Roller cages run in V-tracks between a gripper's slide and its housing wall. At the slide's head they must not creep out. Datum: the M2.5 thread in the slide's end face; x across the slide, y up, mm.

- The end face reaches from x = -4 at the wall to 4.1, and from y = -6.4 to 6.
- A ledge 1 mm deep projects from the slide along its lower edge, at y = -6.4.
- The wall's two V-tracks are 90° grooves with their middles at x = -4.3, y = ±3.5, and roots at x = -5.7. The part passes along them as the slide moves 6 mm, and must not touch.
- Load: in service only the push of a creeping cage, a few newtons. In assembly each cage is pushed in up to this part, with 50 N at most.
- The thread is 3.9 deep and takes a button-head screw.
- 12,000 a year are needed.

This is a flat plate with almost no load in service, so it is stamped from DC01 strip: one stroke of a compound die pierces and blanks it.

The strip is 0.91 mm thick and so stays within the 1 mm ledge. The plate's straight lower edge stands on that ledge, which keeps it from turning, so one screw is enough.

In assembly a cage pushes with up to 50 N, 5.5 mm from the screw's axis and so 3.2 mm beyond the edge of its 4.7 mm head. Across that lever the plate is 9.6 mm wide: 50 × 3.2 / (9.6 × 0.91² / 6) = 121 MPa, below the 140 MPa at which the softest DC01 yields.

Two pointed tabs reach into the wall's V-tracks, to x = -5.2, and close the path of the cages. Their flanks stand 0.2 mm off the track, so they sweep along it without touching. Corners are rounded to 0.5 mm, which spares the die. The hole is 2.7 mm for the M2.5 screw.

CAD program (FreeCAD, mm):

```python
"""Cage stop. Closes the tracks at the slide's head"""

import math
import FreeCAD as App
import Part
from FreeCAD import Vector

CHANNEL_W, CHANNEL_H = 18, 13.8
ROLLER_D = 2
PRELOAD = 0.001  # each row is this tight, set by the grade of its rollers
SEAM = 0.4  # between sill and wall, and between the sills
GAP = 0.6  # above the sills, where the cages run
WALL_ROWS = (4, 11)
ROW_Y = (CHANNEL_W - GAP) / 2
TRACK_SIDE = ROLLER_D - PRELOAD  # of the square that two V-tracks enclose
TRACK_HALF = TRACK_SIDE / math.sqrt(2)
SILL_OUT, SILL_IN, SILL_H = SEAM - CHANNEL_W / 2, -SEAM / 2, 1.1
SLIDE_IN = -GAP / 2
SLIDE_H = CHANNEL_H - 0.3
RETAINER_PLAY = 0.2
RETAINER_HOLE_D = 2.7
CAGE_STOP_T = 0.91
CAGE_STOP_R = 0.5
RETAINER_Y, RETAINER_Z = (SILL_OUT + SILL_IN) / 2, sum(WALL_ROWS) / 2
TAB_TIP = RETAINER_PLAY * math.sqrt(2) - ROW_Y - TRACK_HALF


def end_plate(inner):
    """Corners of a plate that closes a slide's tracks, x across the slide and y up from its screw; two tabs sweep the wall's tracks."""
    half = SILL_OUT - TAB_TIP
    tabs = [corner for z in reversed(WALL_ROWS) for corner in ((SILL_OUT, z + half), (TAB_TIP, z), (SILL_OUT, z - half))]
    return [Vector(y - RETAINER_Y, z - RETAINER_Z, 0) for y, z in [(SILL_OUT, SILL_H), (inner, SILL_H), (inner, SLIDE_H), (SILL_OUT, SLIDE_H), *tabs]]


corners = end_plate(SLIDE_IN)
plate = Part.Face(Part.makePolygon(corners + corners[:1]))
stop = plate.extrude(Vector(0, 0, CAGE_STOP_T))
upright = [e for e in stop.Edges if abs(e.CenterOfMass.z - CAGE_STOP_T / 2) < 1e-6]
stop = stop.makeFillet(CAGE_STOP_R, upright)
stop = stop.cut(Part.makeCylinder(RETAINER_HOLE_D / 2, CAGE_STOP_T))

result = stop
Part.show(result)
```
